A gearmotor hangs under a food vessel inside a U-shaped sheet cover. Both open ends of the U need closing in a way that lets heat out and keeps falling water off the motor.

- The U is 286 mm wide outside, of 1.5 mm sheet, with sides 240 mm high.
- A tray covers it from above, its underside 249 mm over the U's lower face.
- The tray's rim hangs down to 224 mm above that face, 4 mm out from the end of the U. Anything above that level must fit behind it.
- About 250 W of heat to lose through the two ends.
- Rinse water comes from above and from the sides at low pressure.
- The cover tilts with the vessel, by up to 95°. The rear end of the U then faces upwards and the front end downwards.
- 120 a year, two per machine.

The panel has to breathe and shed water, so I form louvres whose hoods open downwards. They are punched and formed on a turret punch in 1.5 mm stainless 304, the same thickness as the cover, which makes the edge weld easy.

There are three louvres, each 185 mm long, 20 mm wide and 10 mm high, at 48 mm pitch. Each opens about 15 cm², so a panel gives some 44 cm². Whether that keeps the motor cool on a 90-minute run has to be measured.

The top hood ends 186 mm above the lower edge, well below the tray's rim, so only the flat sheet passes behind the rim's 4 mm gap. The panel is 285 mm wide, leaving half a millimetre of the cover's edge on each side for the weld. It is 247 mm high and stops 2 mm short of the tray, so the cover can be lifted into place without jamming.

The louvres shed falling water only up to a tilt of 90°. At 95° the rear panel lies face up, 5° past level, and its hoods open up the slope, so by themselves they would let rinse water run in onto the motor. The rear panel therefore has a cowl of the same sheet welded over its three louvres, 240 mm wide and 25 mm deep inside. The cowl is closed at the sides, at its top, 200 mm above the panel's lower edge, and at its bottom, 25 mm below that edge. Its sides and bottom run on 10 mm under the U, where its only mouth, 25 mm high, faces towards the front panel. The mouth then points level when the vessel is upright and down at full tilt, so water from above or from the sides cannot run in to the louvres. At 95° the water on the panel and the cowl runs down the slope to the tray, and some gets under its rim and in through the 2 mm gap there. The tray's underside then leans 5° under this water and leads it down past the motor, which hangs 68 mm off. A rinse at full tilt has to show that none splashes across. The cowl is welded on after the panel is welded to the U, as it covers part of that seam. The mouth gives 60 cm² against the louvres' 44 cm², and the motor's temperature has to be measured with the cowl on. The front panel faces down at full tilt, where a cowl's mouth would face up, so it goes without one and is otherwise the same. The model below is the rear panel with its cowl on.

CAD program (CadQuery, mm):

```python
"""Rear louvre panel with its cowl, lying on the panel's inner face: y = 0 is the panel's lower edge, and y points up once it is fitted."""

import cadquery as cq

SHEET = 2
LOUVRE = (185, 20, 10)
LOUVRE_PITCH = 48
COVER_W = 286
COVER_H = 249
COVER_T = 1.5
COVER_LOUVRES = [(0, 128 + k * LOUVRE_PITCH) for k in (-1, 0, 1)]
COWL = (240, 200, 25)  # inside: width, top above the panel's lower edge, depth behind the panel and below the U
COWL_RUN = 10  # how far it runs on under the U


def louvres(panel, at, t):
    """Hoods that open toward -y and fall to the sheet on the other three sides."""
    l, w, h = LOUVRE
    ends = (
        cq.Workplane("XZ")
        .polyline([(-l / 2, 0), (l / 2, 0), (l / 2 - h, h), (-l / 2 + h, h)])
        .close()
        .extrude(w / 2, both=True)
    )
    form = (
        cq.Workplane("YZ")
        .polyline([(-w / 2, 0), (w / 2, 0), (-w / 2, h)])
        .close()
        .extrude(l / 2, both=True)
        .intersect(ends)
    )
    for x, y in at:
        panel = panel.union(form.translate((x, y, t))).cut(form.translate((x, y, 0)))
    return panel


def cowl(t):
    """A hood over all the louvres; its only mouth lies under the U and faces the front panel."""
    w, top, depth = COWL

    def block(wall):
        back, bottom = t + depth + wall, -depth - wall
        return (
            cq.Workplane("YZ")
            .polyline([(0, t), (top + wall, t), (top + wall, back), (bottom, back), (bottom, -COWL_RUN), (0, -COWL_RUN)])
            .close()
            .extrude(w / 2 + wall, both=True)
        )

    return block(t).cut(block(0))


panel = cq.Workplane("XY").box(
    COVER_W - 1, COVER_H - SHEET, COVER_T, centered=(True, False, False)
)

front = louvres(panel, COVER_LOUVRES, COVER_T)  # the front panel is complete without a cowl

result = front.union(cowl(COVER_T))
```
